Operators pour fluorinated fluid into a chiller through a sloping steel tube, 38 mm outside and 35 mm inside, and this part gives the tube's open end a thread and a sealing face for a hand-turned acetal cap. With the sealing face as datum, the tube ends 24 mm below it, and the closed cap's M48 x 3 internal thread lies between 4.4 and 18.4 mm below it; a flat rubber disc in the cap, 2 mm thick, is pressed on the face to 1.6 mm. The joint must hold nitrogen at 6 kPa, must not rust or narrow the tube's bore, and is needed 400 times a year.

What matters here is a flat, square face and a thread true to it, so the collar is turned. Hollow bar saves drilling out the middle, and stainless steel 304 resists rust and welds to the tube.

- **Socket:** 38.1 across and 12 deep. It takes the tube with 0.1 of play, and its shoulder stops the tube 24 below the sealing face.
- **Bore:** 35 above the shoulder, the same as the tube, so there is no narrowing where the fluid is poured in.
- **Face:** after the chamfers a flat ring from 36 to 44 is left, 4 wide, for the rubber to seal on.
- **Thread:** M48 x 3, full to 17.5 below the face, so about 13 of the cap's thread engages, more than four turns.
- **Neck:** 43 across, below the thread's root of about 44.3, so the threading tool runs out freely. It still leaves 2.45 of wall round the socket.

The model, in OpenSCAD:

```openscad
// Filler collar. z = 0 is the socket's mouth, where the tube enters; the sealing face lies at z = 36.

$fn = 96;

SLIP = 0.1;  // a tube's play in a socket that is brazed or welded
EDGE = 0.5;  // chamfers: lead-ins,
BURR = 0.3;  // and edges that are only broken
CAP_THREAD = [48, 3];
FILL_TUBE = [38, 1.5];
SOCKET = 12;
COLLAR_H = 36;
COLLAR_NECK = 16;

function bore_of(tube) = tube[0] - 2 * tube[1];

d = CAP_THREAD[0];
socket = FILL_TUBE[0] + SLIP;
bore = bore_of(FILL_TUBE);
neck = 43;
rim = 2;  // chamfer around the top

module collar() {
    rotate_extrude()
        polygon([
            [socket / 2 + EDGE, 0],
            [neck / 2 - BURR, 0],
            [neck / 2, BURR],
            [neck / 2, COLLAR_NECK],
            [d / 2, COLLAR_NECK + 2.5],
            [d / 2, COLLAR_H - rim],
            [d / 2 - rim, COLLAR_H],
            [bore / 2 + EDGE, COLLAR_H],
            [bore / 2, COLLAR_H - EDGE],
            [bore / 2, SOCKET],
            [socket / 2, SOCKET],
            [socket / 2, EDGE]
        ]);
}

collar();
```
